A vacuum blower stands on the dirty-water tank of a scrubbing robot and draws air through an opening in its top. This part seals the joint round that opening.
- Gap between the tank's top and the blower's underside: 7 mm, fixed by the blower's feet.
- Inside the joint, a steel flange 88 mm across lies on the tank, centred on the opening.
- The tank's flat top ends 64 mm from the opening's axis on one side, at a rounded groove. The blower's flat underside is 129 mm across.
- Vacuum: up to 10 kPa.
- The tank is a hollow moulding, and its top is not quite flat.
- Damp air with detergent.
- It stays on the blower when that is lifted off.
- Yearly need: 300.

An uneven moulded top needs a soft seal that gives by millimetres, so I use closed-cell foam, which doesn't soak up the damp. It is die cut as a plain ring and glued to the blower.

The free height is 10 mm. The feet stop the blower at 7 mm, which squeezes the foam by 30 per cent. It can follow dips in the tank's top and isn't crushed when the screws are tightened.

The neighbours leave a band between 88 and 128 mm. The bore of 92 mm clears the steel flange by 2 mm all round, so the ring can't ride up on it. The outside of 128 mm uses the flat up to the groove's edge. That makes a land 18 mm wide, broad enough that the 10 kPa can't suck the ring inward.

The model, in build123d:

```python
"""Blower gasket."""

from build123d import *

UP = (Align.CENTER, Align.CENTER, Align.MIN)
CUT = Mode.SUBTRACT


def rod(d, z0, z1, points=((0, 0),), mode=Mode.ADD, on=Location()):
    """Round bosses, or holes, from z0 to z1."""
    with Locations(*[on * Pos(x, y, z0) for x, y in points]):
        Cylinder(d / 2, z1 - z0, align=UP, mode=mode)


def holes(d, z0, z1, points=((0, 0),), on=Location()):
    rod(d, z0, z1, points, CUT, on)


BLOWER_GASKET_FREE = 10
d = 128
bore = 92
length = BLOWER_GASKET_FREE

with BuildPart() as part:
    rod(d, 0, length)
    holes(bore, 0, length)

result = part.part
```
